A stage's steel cover strip runs over the carriage through a low tunnel. At each end of the carriage one of these parts raises the strip from the deck. Distances run outward from the carriage's centre, heights from the top of its body.

- Strip: 34 mm wide, 0.15 mm spring steel. Its underside must be at 4.5 by distance 18, and leave there along a 60 mm radius toward the deck at -1.
- It slides at 100 mm/s for half a million cycles, mostly dry, and must not be scratched.
- Body top: flat, 25 mm wide to distance 25, then 18.4 mm wide to 40. It has two 3 mm holes, 3.5 deep with a 0.3 mm lead-in, at distance 22 and 5.5 either side of the middle.
- A plate's lower deck ends at 16.5. The tunnel is 35 wide, with its roof at 7.
- Two per stage, 2,000 a year.

Low friction without grease and a curved top point to moulded acetal, which is kind to polished foil.

Four ribs, each 1.5 mm wide, carry the strip instead of a full surface. Dust can drop between them, and thin, even walls keep sink marks off the running tops. The base may sink a little where it meets the ribs and the 3 mm pegs, but the foil doesn't touch it there. Their tops are flat at 4.5 mm up to distance 18, then follow the 60 mm radius, so the foil rests in its own curve and meets no edge.

The ramp stops at distance 36, where the ribs are still 1.7 mm high; beyond that the foil spans freely to the deck. A base 1.5 mm thick joins the ribs. It is 27 mm wide, so it overhangs the body, 1 mm above the deck.

Two pegs, 3 mm long, press into the body's holes on small ribs that crush, so no screws are needed under the foil. The inner end starts at 17.3, which leaves 0.8 mm to the plate for the gate's stub.

CAD program (FreeCAD, mm):

```python
"""Strip ramp. The strip slides on its ribs. x runs outward from the carriage's middle; z = 0 lies on the body."""

import math
import FreeCAD as App
import Part
from FreeCAD import Vector

PRESS = 0.04  # interference of small press fits
CRUSH, CRUSH_RIB = 0.15, 0.4  # ribs that hold the moulded pegs where the round between them comes out small
NECK_TOP = 30.5  # top of the body; this and DECK_Z are heights above the stage's underside
DECK_Z = 29.5  # the deck, where the strip lies
LIFT = 5.5
CREST = 18
STRIP_R = 60
RAMP_W, RAMP_BASE, RAMP_RIB, RAMP_RIBS, RAMP_FROM, RAMP_TO = 27, 1.5, 1.5, 4, 17.3, 36  # the stub of the ramp's gate clears the lower deck
PEG_X, PEG_ROWS, PEG_D, PEG_L = 22, 11, 3, 3
SIDES = (-1, 1)


def polar(radius, angle):
    return Vector(radius * math.cos(angle), radius * math.sin(angle), 0)


def ribbed(hole, ribs):
    """The section of a moulded peg, whose ribs crush in that hole."""
    r = (hole + PRESS) / 2
    d = hole / 2 + CRUSH - CRUSH_RIB
    half = math.acos((r**2 + d**2 - CRUSH_RIB**2) / (2 * r * d))  # half the angle that a rib takes of the round
    step = 2 * math.pi / ribs
    edges = []
    for i in range(ribs):
        a = (i + 0.5) * step
        start, end, following = polar(r, a - half), polar(r, a + half), polar(r, a + step - half)
        edges.append(Part.Arc(start, polar(d + CRUSH_RIB, a), end).toShape())
        edges.append(Part.Arc(end, polar(r, a + step / 2), following).toShape())
    return Part.Face(Part.Wire(edges))


PEGS = [(e * PEG_X, s * PEG_ROWS / 2) for e in SIDES for s in SIDES]

top = DECK_Z + LIFT - NECK_TOP


def strip_point(x):
    """The point at x on the strip's curve beyond the crest."""
    return Vector(x, 0, top - STRIP_R + math.sqrt(STRIP_R**2 - (x - CREST) ** 2))


crest = Vector(CREST, 0, top)
foot = strip_point(RAMP_TO)
outline = Part.makePolygon([foot, Vector(RAMP_TO, 0, 0), Vector(RAMP_FROM, 0, 0), Vector(RAMP_FROM, 0, top), crest])
curve = Part.Arc(crest, strip_point((CREST + RAMP_TO) / 2), foot).toShape()
rib = Part.Face(Part.Wire(outline.Edges + [curve])).extrude(Vector(0, RAMP_RIB, 0))

ramp = Part.makeBox(RAMP_TO - RAMP_FROM, RAMP_W, RAMP_BASE, Vector(RAMP_FROM, -RAMP_W / 2, 0))
ribs = [
    rib.translated(Vector(0, (RAMP_W - RAMP_RIB) * (k / (RAMP_RIBS - 1) - 0.5) - RAMP_RIB / 2, 0))
    for k in range(RAMP_RIBS)
]
peg = ribbed(PEG_D, 4).extrude(Vector(0, 0, -PEG_L))
pegs = [peg.translated(Vector(x, y, 0)) for x, y in PEGS if x > 0]

result = ramp.multiFuse(ribs + pegs).removeSplitter()
Part.show(result)
```
